Two M18 inductive switches must hang under each end of a robot track's carriage and look down at a target. From the deck's end face, their axes lie 25 and 165 mm inboard; their sensing faces are 129 mm above the floor and pass the target by 4 mm. The barrels are 60 mm long, with plugs above them up to 229 mm. The deck's underside is at 269 mm and its top at 299 mm, and its end face has two M6 threads, 20 mm apart, 284 mm up. A knock or a fitter's spanner may push either switch down with 200 N, and it must not touch the target. The yearly need is 240.

The only fixing is the deck's end face, so the part is an angle: a leg down that face and a shelf 195 mm long, turned in under the deck. The shelf lies 170 to 178 mm above the floor. It grips the barrels between nuts and leaves height to set the 4 mm gap.

Stiffness sets the thickness. With 200 N on the inner switch, 169 mm from the leg, a strip 40 × 8 mm gives way by just under 3 mm, leg and shelf together. At 5 mm thickness it would give four times as much and strike the target.

It is S235, laser-cut and folded once to a 10 mm inside radius. The 18.5 mm switch holes are 33 and 173 mm from the leg's outer face, which allows for the leg's own 8 mm. Two 6.6 mm holes take the M6 screws.

CAD program (FreeCAD, mm):

```python
"""Switch bracket."""

import math

import FreeCAD as App
import Part
from FreeCAD import Vector

CLEAR = {4: 4.5, 6: 6.6, 8: 9, 10: 11, 12: 13.5, 16: 17.5, 20: 24}
FOOT_T = 20
FOOT_Z = 30
BEAM_H = 150
BEAM_Z = FOOT_Z + FOOT_T
PAD_T = 20
PAD_Z = BEAM_Z + BEAM_H
RAIL_Z = PAD_Z + PAD_T
BLOCK_H = 55
DECK_T = 30
BLOCK_SEAT_DEEP = 6
DECK_Z = RAIL_Z + BLOCK_H - BLOCK_SEAT_DEEP
DECK_TOP = DECK_Z + DECK_T
SWITCH_D = 18
SWITCH_BACKS = (25, 165)  # from the deck's end
HOLDER_W, HOLDER_L, HOLDER_T, HOLDER_R, HOLDER_Z, HOLDER_SCREW_X = 40, 195, 8, 10, 170, 10
SIDES = (-1, 1)


def folded(high, foot, thickness, radius):
    """The section of a sheet that is folded square, with its heel at the origin."""
    outer = radius + thickness  # also the bend's centre, in x and z
    inner_mid = outer - radius * math.sqrt(0.5)
    outer_mid = outer - outer * math.sqrt(0.5)
    inner_arc = Part.Arc(
        Vector(outer, 0, thickness), Vector(inner_mid, 0, inner_mid), Vector(thickness, 0, outer)
    )
    outer_arc = Part.Arc(Vector(0, 0, outer), Vector(outer_mid, 0, outer_mid), Vector(outer, 0, 0))
    edges = [
        Part.LineSegment(Vector(outer, 0, 0), Vector(foot, 0, 0)).toShape(),
        Part.LineSegment(Vector(foot, 0, 0), Vector(foot, 0, thickness)).toShape(),
        Part.LineSegment(Vector(foot, 0, thickness), Vector(outer, 0, thickness)).toShape(),
        inner_arc.toShape(),
        Part.LineSegment(Vector(thickness, 0, outer), Vector(thickness, 0, high)).toShape(),
        Part.LineSegment(Vector(thickness, 0, high), Vector(0, 0, high)).toShape(),
        Part.LineSegment(Vector(0, 0, high), Vector(0, 0, outer)).toShape(),
        outer_arc.toShape(),
    ]
    return Part.Face(Part.Wire(edges))


SWITCH_HOLE_D = SWITCH_D + 0.5

section = folded(DECK_TOP - HOLDER_Z, HOLDER_L, HOLDER_T, HOLDER_R)
bracket = section.translated(Vector(0, -HOLDER_W / 2, 0)).extrude(Vector(0, HOLDER_W, 0))

holes = [
    Part.makeCylinder(SWITCH_HOLE_D / 2, HOLDER_T + 2, Vector(HOLDER_T + back, 0, -1))
    for back in SWITCH_BACKS
]
holes += [
    Part.makeCylinder(
        CLEAR[6] / 2,
        HOLDER_T + 2,
        Vector(-1, s * HOLDER_SCREW_X, DECK_Z + DECK_T / 2 - HOLDER_Z),
        Vector(1, 0, 0),
    )
    for s in SIDES
]

result = bracket.cut(holes)
Part.show(result)
```
